- Squares a stack of wooden pallets from the side and carries the toe that lifts it.
- Its back lies against the side of an arm, a tube 100 high and 60 wide. Datum: the arm's middle height.
- A strap round the arm holds it, with 9 mm holes at 30 to either side and 80 above and below the datum.
- The toe, a flat plate 130 wide, has its top 265 below the datum and is welded on.
- Pallets are 144 high. When the arms close, the toe's top is 80 above the underside of the lowest one. The lowest three should be squared, and a leaning stack led in from above.
- Loads: 552 N down on the toe; 1,360 N sideways near the toe when a pallet jams.
- Scrapes and damp. 48 a year, half of them spares.

The sideways push decides the thickness. It acts up to 185 mm below the lower screws, where two M8 threads leave 84 of the 100 mm width. With 10 mm plate that is 1,360 x 185 / 1,400 = 180 MPa. Plate of 8 mm would reach 281 MPa and bend for good.

So the finger is a strip of S235, 100 x 10, laser-cut with one bend. The four threads are tapped into it, which leaves the pallet's side without nuts. Zinc suits it better than paint, which the pallets would scrape off.

From the toe the flat face rises 380 mm, past the top of the third pallet. Above that the last 80 mm lean back by 30 degrees toward the arm, so a pallet that stands out is led in and not caught on an edge. The lower end is cut square, to stand on the toe for welding.

The model, in CadQuery:

```python
"""Finger. Its back, x = 0, lies on the arm; the flared top leads the stack in."""

import math
import cadquery as cq

BEND_R = {2: 2, 4: 5, 5: 5, 6: 8, 10: 12}  # inside radius by thickness
FINGER_W, FINGER_T, FINGER_BELOW, FINGER_ABOVE = 100, 10, 265, 120
FLARE_L, FLARE_ANGLE = 80, 30
CLAMP_SCREW_Y = 30
CLAMP_SCREW_Z = 80

x, flare = -FINGER_T / 2, math.radians(FLARE_ANGLE)

# The flare's end on the sheet's middle line, and half the thickness across it
end_x = x + FLARE_L * math.sin(flare)
end_z = FINGER_ABOVE + FLARE_L * math.cos(flare)
across_x = FINGER_T / 2 * math.cos(flare)
across_z = FINGER_T / 2 * math.sin(flare)

# The sharp corners of the bend
mitre = FINGER_T / 2 * math.tan(flare / 2)
inside = (0, FINGER_ABOVE - mitre)
outside = (-FINGER_T, FINGER_ABOVE + mitre)

part = (
    cq.Workplane("XZ")
    .polyline([
        (0, -FINGER_BELOW),
        inside,
        (end_x + across_x, end_z - across_z),
        (end_x - across_x, end_z + across_z),
        outside,
        (-FINGER_T, -FINGER_BELOW),
    ])
    .close()
    .extrude(FINGER_W / 2, both=True)
)
for (corner_x, corner_z), radius in (
    (inside, BEND_R[FINGER_T]),
    (outside, BEND_R[FINGER_T] + FINGER_T),
):
    part = (
        part.edges("|Y")
        .edges(cq.selectors.NearestToPointSelector((corner_x, 0, corner_z)))
        .fillet(radius)
    )

result = (
    part.copyWorkplane(cq.Workplane("YZ"))
    .rarray(2 * CLAMP_SCREW_Y, 2 * CLAMP_SCREW_Z, 2, 2)
    .hole(8, FINGER_T)
)
```
